A small hydraulic power pack rides on a gripper, with its oil tank underneath. This piece is the rear half of the tank's wall.

- The tank is 256 mm square outside and stands on a deck 260 mm deep. The front half has the same outline and ends at the tank's middle line.
- The lid's gasket lies 224 mm above the deck, on the wall's upper edge and a 6 mm high rim inside it.
- The oil's floor is a plate let in 66 mm above the deck, 2 mm thick.
- The wall carries the pack, about 22 kg, and must hold 0.1 bar if the breather clogs.
- It must be oil-tight and shed the pump's heat.

Two a year.

Every seam is a place to leak, so I want few of them and none in a corner. One sheet folded to a U gives the back and half of both sides. It meets the front half in two straight upright seams in the middle of the sides, where a torch reaches easily.

The U is 256 mm wide, 128 mm deep and 224 mm high. Mild steel S235, 2 mm thick, welds tight without burning through and passes heat well. Between floor and rim 150 mm of wall stand free. At 0.1 bar that panel bends with roughly 30 MPa, and the pack's weight adds next to nothing.

The bends have an inside radius of 3 mm, so floor and rim with the same corner fit closely for welding. There are no holes in this half. It is laser-cut and folded on the press brake.

The part in CadQuery (millimetres):

```python
"""Tank wall."""

import cadquery as cq

TANK = 256
TANK_H = 224
TANK_T = 2
TANK_R = 3

inside = (
    cq.Workplane("XY")
    .box(TANK - 2 * TANK_T, TANK / 2 - TANK_T, TANK_H, centered=(True, False, False))
    .translate((0, TANK_T - TANK / 2, 0))
    .edges("|Z and <Y")
    .fillet(TANK_R)
)

wall = (
    cq.Workplane("XY")
    .box(TANK, TANK / 2, TANK_H, centered=(True, False, False))
    .translate((0, -TANK / 2, 0))
    .edges("|Z and <Y")
    .fillet(TANK_R + TANK_T)
    .cut(inside)
)

result = wall
```
